This screw draws together the two side joints of a scissor jack. Distances count from the axis of the plain hinge pin that it spins in.

- Plain pin: 12.3 mm bore, from 8.5 mm outside the axis to 11 mm inside it, ending in a 90 degree countersink 18 mm wide. The screw must stay in it.
- Thrust bearing: 12 mm bore, 26 mm across, its outer face 22.3 mm outside the axis. Between it and the pin lies a washer, 4.76 mm thick with a 12.3 mm bore. Both are slid on from the inner end.
- Nut: Tr12 x 3, right-hand, in a 22 mm pin whose axis travels from 41 to 306.7 mm inside. The screw itself must stop it at 306.7.
- Crank: a round hook of 10 mm.

The pull is 7,850 N and the working torque 10.4 Nm; a hard hand gives 18 Nm. It must run true, lies greased in a damp boot, and is needed 200,000 times a year at low cost.

Tension and torque meet in the thread's core of 8.4 mm: 142 MPa and 89 MPa of shear, 210 MPa combined. C45 wire, strengthened by cold work, takes that unquenched, so the 379.5 mm screw isn't warped by heat treatment.

The head is formed from the wire: a 20 mm hub against the bearing, a flange, and a flat eye 5 mm thick with a 12 mm hole for the hook. A turned neck of 11.95 mm, 40 mm long, carries the bearing and runs in the plain pin. The rest is 11.8 mm over its crests, so the bearing slides along it freely. The cut thread starts 43.5 mm from the hub and runs to the tip.

Two features are formed at assembly, as they would block the bearing or the nut. Two lugs, 15 mm across, are staked out in the countersink and retain the screw. The tip is pinched to 14 x 7.5 mm and stops the nut. Oil protects the steel.

The model, in build123d:

```python
"""Lead screw: z counts from the hub's face on the bearing, 22.26 mm outside the plain pin's axis, toward the eye."""

from math import cos, radians, tan
from build123d import *

ARM_L = 137                         # between an arm's holes
PIVOT_X = 17.5                      # each arm's pivot from the middle of the jack
POSE, CLOSED = 30, 7.5              # arm angles above the level; closed, the jack is 97 high
GAP = 0.4
PIN_D = 22
PIN_FLAT = 8.5
PIN_SINK = 18
BEARING_H = 9
WASHER_T = 4.76
SHOULDER = PIN_FLAT + WASHER_T + BEARING_H  # from the plain trunnion's axis
SCREW_D, PITCH, THREAD_ANGLE = 12, 3, 30  # the lead angle of 5.2 degrees locks itself: a greased steel thread has a friction angle of 7 to 9
PITCH_D, ROOT_D = 10.3, 8.4
SHANK_D, SHANK_L, THREAD_L, TIP_CHAMFER = 11.8, 343.5, 300, 2  # the crests may be 11.76 to 12; the bearing passes freely over them
SEAT_D, SEAT_L = SCREW_D - 0.05, 40  # the turned neck: a sliding seat for the bearing, and the journal in the plain trunnion
HUB_D, HUB_L, HUB_R = 20, 2.5, 0.3  # the bearing's abutment
FLANGE_D, FLANGE_L, FLANGE_R = 23, 5, 2  # the flat eye meets the flange without a blend
EYE_END, EYE_W, EYE_R, EYE_NECK, EYE_T = 36, 24.5, 12, 19, 5
EYE_Z, EYE_HOLE = 21.5, 12          # takes a crank hook of 10 mm
EYE_TURN = 54
LUG_D, LUG_W, LUG_L, DENT = 15, 4, 3.5, 1  # two staked lugs retain the screw and push the empty jack shut
LUG_Z = -SHOULDER - PIN_D / 2 + (PIN_SINK - SCREW_D) / 2 - GAP  # their root, in the countersink
PINCH_W, PINCH_T = 14, 7.5          # the pinched tip meets the nut when the jack is closed, before the frame does
UP, DOWN = (Align.CENTER, Align.CENTER, Align.MIN), (Align.CENTER, Align.CENTER, Align.MAX)


def side_x(angle):
    """Each trunnion from the middle."""
    return PIVOT_X + ARM_L * cos(radians(angle))


def crank(angle):
    """Degrees of the screw from the pose to this arm angle."""
    return 2 * (side_x(POSE) - side_x(angle)) / PITCH * 360


def groove_w(d, pitch_d, root_d):
    """A thread's groove at diameter d; at the pitch diameter it is half a pitch wide."""
    return PITCH / 2 + (d - pitch_d) * (1 if root_d < pitch_d else -1) * tan(radians(THREAD_ANGLE / 2))


def groove_turn(root_d, pitch_d, mouth_d):
    """One right-hand turn of a trapezoidal groove, from +x at z = 0."""
    half = [(d / 2, groove_w(d, pitch_d, root_d) / 2) for d in (root_d, mouth_d)]
    with BuildPart() as groove:
        with BuildSketch(Plane.XZ):
            Polygon(*[(r, -z) for r, z in half], *half[::-1], align=None)
        sweep(path=Helix(PITCH, PITCH, root_d / 2, mode=Mode.PRIVATE), is_frenet=True)
    return groove.part


THREAD_START = -SHANK_L - PITCH       # the screw's groove passes +x here
FLAT_Z = HUB_L + FLANGE_L           # where the flat eye starts


def head_outline():
    """Half section of hub, flange and eye."""
    hub, flange, neck, eye = HUB_D / 2, FLANGE_D / 2, EYE_NECK / 2, EYE_W / 2
    with BuildSketch() as head:
        with BuildLine():
            FilletPolyline((0, 0), (hub, 0), (hub, HUB_L), (flange, HUB_L), (flange, FLAT_Z - 1.5), (neck, FLAT_Z + 0.5), (eye, EYE_Z - 3), (eye, EYE_END), (0, EYE_END),
                           radius=[0, 0, 0, 0, FLANGE_R, FLANGE_R, EYE_R, EYE_R, 0], close=True)
        make_face()
    return head.sketch


staked = True

groove = groove_turn(ROOT_D, PITCH_D, SCREW_D + 0.4)
with BuildPart() as part:
    revolve(Plane.XZ * head_outline(), Axis.Z)
    with Locations((0, 0, FLAT_Z)), GridLocations(0, EYE_T + EYE_W, 1, 2):
        Box(2 * EYE_W, EYE_W, EYE_END, align=UP, mode=Mode.SUBTRACT)
    with Locations(Plane.XZ * Pos(0, EYE_Z)):
        Cylinder(EYE_HOLE / 2, FLANGE_D, mode=Mode.SUBTRACT)
    Cylinder(SHANK_D / 2, SHANK_L, align=DOWN)
    Cylinder(SEAT_D / 2, SEAT_L, align=DOWN)
    chamfer(part.edges().sort_by(Axis.Z)[0], TIP_CHAMFER)
    fillet(part.edges().filter_by_position(Axis.Z, -0.1, 0.1).sort_by(SortBy.LENGTH)[0], HUB_R)
    add([groove.moved(Pos(0, 0, THREAD_START + k * PITCH)) for k in range(THREAD_L // PITCH + 1)], mode=Mode.SUBTRACT)
    if staked:
        with Locations((0, 0, LUG_Z - LUG_L)), GridLocations(SEAT_D, 0, 2, 1):
            Box(2 * DENT, SEAT_D, LUG_W, align=DOWN, mode=Mode.SUBTRACT)
        with BuildPart() as lugs:
            with Locations((0, 0, LUG_Z)):
                Cylinder(LUG_D / 2, LUG_L, align=DOWN)
            chamfer(lugs.edges().sort_by(Axis.Z)[-1], (LUG_D - SCREW_D) / 2)
            Box(2 * LUG_D, LUG_W, SHANK_L, mode=Mode.INTERSECT)
        pinch = Plane.XY.offset(-SHOULDER - 2 * side_x(CLOSED) - PIN_D / 2)
        split(bisect_by=pinch)
        with BuildSketch(pinch):
            SlotOverall(PINCH_W, PINCH_T, rotation=90 + EYE_TURN + crank(CLOSED))
        extrude(amount=-SHANK_L - pinch.origin.Z, taper=15)

result = part.part
```
